Each side of a robot fish carries a fin that tilts to make it dive or rise. The fish floats, so it also rises by itself. The same part serves left and right, turned over. The datum is the tilt axis at the robot's middle; x is outward, y ahead, in mm.

- Holder: a 12 mm rod along the axis, with a flat on top from x = 61.8 to its end at 86.3.
- Two M3 screws at x = 67.5 and 80.5, y = 0, clamp the fin on the flat.
- Stiffener: between fin and flat lies a thin spring plate, whose four fingers reach (62,−92), (98,−108), (133,−140) and (133,−52).
- Tilt: 30° each way. The keel is 90 below the axis, and the fin must stay above it.
- A bolt through the hull ends at x = 46 on the right; on the left its head reaches x = 48. The fins sweep past both.
- Tail: 40 wide and as high as the hull, hinged on the middle line at y = −92 and again 124 behind that. Each hinge turns 45° either way.
- Carrying trough: x up to 175.
- Soft edges for hands and pool walls; fresh water.
- Four a year.

The spring plate lies under the fin and bears the push of a dive, which comes from above, so the fin only has to spread it and stay soft. In a rise the water lifts the rubber off the fingers, as only the two screws at the root hold it. The fin then gives way and helps little; the fish rises mainly because it floats. I use 2 mm EPDM, laser-cut. It is flat and alike on both faces, so one outline serves both sides.

The fin is 98 mm wide and 177 mm long. It covers all four fingers and runs on past them: the outer tip reaches y = −156, 16 mm beyond the longest finger. That leaves a soft edge where it is most likely to touch something.

The tail limits how far back the tip may reach. With both hinges turned 45° towards a level fin, the tail's second part lies square across, and its near side is at y = −(92 + 124 × sin 45° − 20) = −160. The tip clears it by almost 4 mm. A tip 10 mm longer would overlap it by 6 mm.

At full tilt the tip drops 156 × sin 30° = 78 mm, and the keel is 90 mm down.

The inner edge stays near x = 51, over 4 mm outside the hull bolt's end on the right and over 2 mm outside its head on the left. At the root the outline steps out to x = 62.5, because the holder is still round up to 61.8. The two screw holes are 3.4 mm.

The part in build123d (millimetres):

```python
"""Pectoral fin."""

from build123d import *

M3_HOLE = 3.4
PECTORAL_T = 2
PECTORAL_EDGE = [(62.5, 16), (91, 20), (117, 5), (140, -35), (148, -80), (145, -124), (138, -156), (124, -138), (99, -119), (85, -114), (70, -110), (57, -102), (51, -87), (51, -46), (56, -8)]  # the tip, at y = -156, clears the turned tail
PECTORAL_SCREWS = (67.5, 80.5)


def leaf(points, closing, holes, hole_d):
    """Arcs through each three of the points, closed by straight lines through the rest."""
    with BuildSketch() as sketch:
        with BuildLine():
            for k in range(0, len(points) - 2, 2):
                ThreePointArc(*points[k:k + 3])
            Polyline(points[-1], *closing, points[0])
        make_face()
        with Locations(*holes):
            Circle(hole_d / 2, mode=Mode.SUBTRACT)
    return sketch.face()


def pectoral_outline():
    return leaf(PECTORAL_EDGE, [(PECTORAL_EDGE[0][0], PECTORAL_EDGE[-1][1])], [(x, 0) for x in PECTORAL_SCREWS], M3_HOLE)


with BuildPart() as fin:
    extrude(pectoral_outline(), PECTORAL_T / 2, both=True)

result = fin.part
```
